Upper half of a floor robot's body, 200,000 a year. Millimetres from floor (z) and centre; the nose points to −y.
- Lower body: rim at z 22, radius 160.5. Eight towers end at z 54.5 with 3.2 holes, at (±53.6, −96.3), (±87.5, −18.8), (±145, 2.4), (±114, 95).
- Glass disc 286.4 × 3, top at z 71.5.
- Bumper round the front: upper edge at radius 151.3, moves back 3.
- Bin: top at z 62.2, leaves rearward. Its sprung latch, 16 wide, rises to z 64.6 and must be caught at y 143.4.
- Wheel arches reach z 68.3 at x ±91 to ±116, y −7 to 19.
- Button 28 × 17 at y −82; its board has holes at x ±14.5, top at z 62.3.
- Blower duct: hold down at (27, −5), z 66.
- Exhaust: at least 800 mm² through each side, y 13 to 104.
- Gloss side windows, 1.2 thick: glued in flush, one a side, y 13 to 104, z 41 to 49.4.
- Must survive a 0.8 m carton drop.

The shell must close the hull, carry the glass and catch the bin. I make it as one ABS moulding, parted flat under the eaves, with two side slides for skirts and louvres.

The deck is 2.5 thick, with its upper face at z 68.5 to seat the glass, which has 0.5 of play all round. Over the front a ridge rises to 72.3, so a knock there meets plastic before the glass edge. At radius 147.5 it still clears the bumper by 0.8 at full stroke.

The wheel arches are higher than the deck's underside at z 66, so the deck has windows for them. That underside also bears on the blower duct.

Eight bosses, 6 across at their ends, take 2.9 screws from below. Over the bin the shell ends at z 62.6, and a 20 wide rib there gives the latch 2 mm of bite. Six slots of 91 × 1.9 a side open 1,040 mm² for the exhaust.

The part in CadQuery (millimetres):

```python
"""Top shell."""

import math
import cadquery as cq

DRAFT = 0.6  # degrees, on moulded walls for which no other draft is given
WALL, RIB = 2.5, 1.4  # chassis and top shell
GAP = 0.25  # round the button
PILOT = 1.75
BOSS = 4.4
BIG_PILOT = 2.3
RIM = 160.5  # body radius
SEAM = 22  # chassis meets top shell
JOINT_Y, JOINT_SLOPE = 0.6, 0.42  # slanted gap behind the bumper, at the rim
WING = 134.7  # bearing at which the bin's rear wall begins
BULKHEAD, BAY = (60, 62.6), 97.2  # front wall and half width of the bin bay
TOWERS = ((53.6, -96.3), (87.5, -18.8), (145, 2.4), (114, 95))  # screw wells of the top shell
TOWER_TOP = 54.5
DECK, GLASS, TOP = 66, 68.5, 71.5  # under the deck, under the glass, on the glass
GLASS_R, RIDGE_R, RIDGE = 143.2, 147.5, 72.3
SHOULDER, EAVES = 66.5, 62.6  # foot of the top chamfer; lower edge over the bin
SKIRT = ((157.8, 65), (158.3, SEAM))  # inside of the side walls
LOUVRE_Y, LOUVRE_H = (13, 104), 1.9
LOUVRES = (30, 33.7, 37.4, 52.6, 56.3, 60)
PANE_Z, PANE_T = (41, 49.4), 1.2  # gloss side window
BUTTON_Y, BUTTON_L, BUTTON_W = -82, 28, 17
BUTTON_SCREWS = 14.5
BUTTON_BOARD_Z = 62.3
AXLE_Y = 6
WELL_X = (93.4, 113.2, 132.2, 134.4)
CATCH_Y = 143.4


def level(z):
    return cq.Workplane("XY", origin=(0, 0, z))


def hanging(z):
    """A workplane that faces down, with y kept and x reversed."""
    return cq.Workplane(cq.Plane((0, 0, z), (-1, 0, 0), (0, 0, -1)))


def pairs(*points):
    return [(side * x, y) for x, y in points for side in (1, -1)]


def turned(points):
    """A profile in (radius, height), revolved about the z axis."""
    return cq.Workplane("XZ").polyline(points).close().revolve(360, (0, 0, 0), (0, 1, 0))


def behind():
    """All that lies behind the slanted gap."""
    half = [(x, JOINT_Y + JOINT_SLOPE * (x - RIM)) for x in (125, 260)] + [(260, 260)]
    outline = half + [(-x, y) for x, y in reversed(half)]
    return level(SEAM).polyline(outline).close().extrude(RIDGE - SEAM, taper=DRAFT)


def bumper_opening():
    """Where the bumper lies."""
    core = level(SEAM).circle(RIDGE_R - 0.5).extrude(RIDGE - SEAM, taper=DRAFT)
    return level(SEAM).circle(250).extrude(RIDGE - SEAM).cut(core).cut(behind())


def bin_opening():
    """Where the bin lies."""
    x = 2 * RIM * math.sin(math.radians(WING))
    y = -2 * RIM * math.cos(math.radians(WING))
    return level(SEAM).polyline([(0, 0), (x, y), (-x, y)]).close().extrude(EAVES - SEAM, taper=DRAFT)


def side_panes(grow=0, out=0):
    """The gloss windows, or with play their seats."""
    radius = lambda z: RIM - 0.5 * (z - SEAM) / (SHOULDER - SEAM)
    z0, z1 = PANE_Z[0] - grow, PANE_Z[1] + grow
    strip = turned([(radius(z0) - PANE_T, z0), (radius(z0) + out, z0), (radius(z1) + out, z1), (radius(z1) - PANE_T, z1)])
    span = cq.Workplane("XY").box(340, LOUVRE_Y[1] - LOUVRE_Y[0] + 2 * grow, z1 - z0 + 2)
    return strip.intersect(span.translate((0, sum(LOUVRE_Y) / 2, (z0 + z1) / 2)))


seat = GLASS_R + 0.5
shell = turned([(0, DECK), (RIDGE_R - 2, DECK), (RIDGE_R - 1.8, TOP - 2.2), (RIDGE_R, TOP - 2.4), *SKIRT, (RIM, SEAM),
                (RIM - 0.5, SHOULDER), (RIDGE_R, TOP), (0, TOP)])
shell = shell.cut(bumper_opening()).cut(bin_opening())

ridge_profile = (
    cq.Sketch()
    .polygon([(RIDGE_R - 2.2, DECK), (RIDGE_R - 2.1, EAVES), (RIDGE_R + 0.1, EAVES), (RIDGE_R, RIDGE), (seat + 0.6, RIDGE),
              (seat + 0.2, RIDGE - 0.4), (seat + 0.1, TOP - 1), (RIDGE_R - 2.2, TOP - 1), (RIDGE_R - 2.2, DECK)])
    .vertices(cq.selectors.NearestToPointSelector((RIDGE_R, RIDGE, 0)))
    .fillet(1)
)
ridge = (
    cq.Workplane("XZ")
    .placeSketch(ridge_profile)
    .revolve(176, (0, 0, 0), (0, 1, 0))
    .rotate((0, 0, 0), (0, 0, 1), -178)
)
shell = shell.union(ridge)

louvre = cq.Sketch().rect(LOUVRE_Y[1] - LOUVRE_Y[0], LOUVRE_H).vertices().fillet(0.6)
for z in LOUVRES:
    left = cq.Workplane("YZ", origin=(112, sum(LOUVRE_Y) / 2, z)).placeSketch(louvre).extrude(170 - 112, taper=-0.1)
    shell = shell.cut(left).cut(left.mirror("YZ"))
shell = shell.cut(side_panes(0.15, 1))

# bosses, ribs and the catch for the bin's latch
shell = shell.union(level(TOWER_TOP).pushPoints(pairs(*TOWERS)).circle(6 / 2).extrude(TOP - 2 - TOWER_TOP, taper=-DRAFT))
shell = shell.cut(level(GLASS).circle(seat).extrude(TOP - GLASS, taper=-2))

rib_y = (-135, BULKHEAD[0] + 1)
shell = shell.union(level(DECK - 2).pushPoints(pairs((40, sum(rib_y) / 2))).rect(RIB, rib_y[1] - rib_y[0]).extrude(2))
shell = shell.union(level(DECK - 2).pushPoints([(0, -30 + RIB / 2), (0, 20 + RIB / 2)]).rect(2 * 86, RIB).extrude(2))

depth = DECK - EAVES
ribs = (
    hanging(DECK)
    .pushPoints([(x, 105) for x in (-80, -40, 40, 80)])
    .rect(1.4, 88)
    .extrude(depth, taper=DRAFT)
)
cross_ribs = (
    hanging(DECK)
    .pushPoints([(0, BULKHEAD[0] + 1.2), (0, 100)])
    .rect(2 * BAY, 1.4)
    .extrude(depth, taper=DRAFT)
)
ribs = ribs.union(cross_ribs).intersect(hanging(DECK).circle(RIDGE_R - 3).extrude(depth, taper=DRAFT))
catch = hanging(DECK).center(0, CATCH_Y + 1.7 / 2).rect(20, 1.7).extrude(depth, taper=DRAFT)
shell = shell.union(ribs).union(catch)

button_screws = pairs((BUTTON_SCREWS, BUTTON_Y))
shell = shell.union(
    level(BUTTON_BOARD_Z).pushPoints(button_screws).circle(BOSS / 2).extrude(DECK - BUTTON_BOARD_Z, taper=-DRAFT)
)

# cored holes for thread-forming screws
shell = shell.cut(
    level(TOWER_TOP).pushPoints(pairs(*TOWERS)).circle(BIG_PILOT / 2).extrude(DECK + 0.3 - TOWER_TOP, taper=DRAFT)
)
shell = shell.cut(level(BUTTON_BOARD_Z).pushPoints(button_screws).circle(PILOT / 2).extrude(GLASS - BUTTON_BOARD_Z))

button_hole = level(DECK).center(0, BUTTON_Y).slot2D(BUTTON_L + 2 * GAP, BUTTON_W + 2 * GAP, 90).extrude(GLASS - DECK)
window_x = (WELL_X[0] - WALL - 0.2, WELL_X[1] + WALL + 0.2)
arch_windows = (
    level(DECK)
    .pushPoints(pairs((sum(window_x) / 2, AXLE_Y)))
    .rect(window_x[1] - window_x[0], 28)
    .extrude(GLASS - DECK)
    .edges("|Z")
    .fillet(2)
)
shell = shell.cut(button_hole).cut(arch_windows)

result = shell
```
